- An armature turning in two Vs is urged endways by its belt; this part meets its shaft end and fixes its position.
- Datum: outer face of the right shaft support, and the part's own axis.
- Guide: a 10 H7 bore, 10 mm long, starting 92 mm outside the datum face. An M4 thumb screw presses from the side.
- Shaft ends lie anywhere from 11 mm inside the datum face to 80 mm outside it.
- On its way in, the part passes through a 90° notch in the support. The notch's sides are 6.4 mm from the axis.
- Shafts are 6 to 15 mm in diameter. The axis of a 15 mm shaft lies 5 mm above the part's, that of a 6 mm shaft 1.4 mm below.
- Push up to 5 N; 800,000 shafts a year, each making about 1.5 turns against it.
- Copper dust, light oil.
- Make 60 a year.

The rod has to reach a shaft end inside the support, yet draw back far enough for an 80 mm projection. Its length is 92 + 10 + 11 = 113 mm. Drawn out by 97 mm, its tip stands 86 mm outside the support and the full diameter still fills the whole 10 mm guide.

It is turned from C45 and ground to 9.96 mm, which slides in the 10 H7 bore and clears the notch by 1.4 mm a side.

The front tapers over 6 mm to a flat tip 3 mm across. On a 15 mm shaft the tip sits 5 mm off centre and covers 3.5 to 6.5 mm from the shaft's axis, within its 7.5 mm radius. A 6 mm tip would reach 8 mm and hang over the edge. The 6 mm shaft sets the size: a 4 mm tip would reach 1.4 + 2 = 3.4 mm from its axis and hang 0.4 mm over the edge, while the 3 mm tip reaches 1.4 + 1.5 = 2.9 mm, just within the 3 mm radius.

Shaft ends rub here for 800,000 × 1.5 = 1.2 million turns a year, so the tip is hardened. The rear edge has a 0.5 mm chamfer.

The part in build123d (millimetres):

```python
"""Stop rod. Origin at the hardened tip."""

from build123d import *

LEAD_IN = 0.5
STOP_ROD_D, STOP_ROD_PLAY = 10, 0.04
STOP_TIP_D, STOP_TIP_L = 3, 6
STOP_ROD_L = 113


def rims(part, d, z):
    """The round edges of that diameter at that height."""
    return part.edges().filter_by(GeomType.CIRCLE).filter_by(lambda e: abs(e.radius - d / 2) < 0.001 and abs(e.arc_center.Z - z) < 0.001)


r = (STOP_ROD_D - STOP_ROD_PLAY) / 2
with BuildPart() as rod:
    with BuildSketch(Plane.XZ):
        Polygon((0, 0), (STOP_TIP_D / 2, 0), (r, STOP_TIP_L), (r, STOP_ROD_L), (0, STOP_ROD_L), align=None)
    revolve(axis=Axis.Z)
    chamfer(rims(rod, 2 * r, STOP_ROD_L), LEAD_IN)

result = rod.part
```
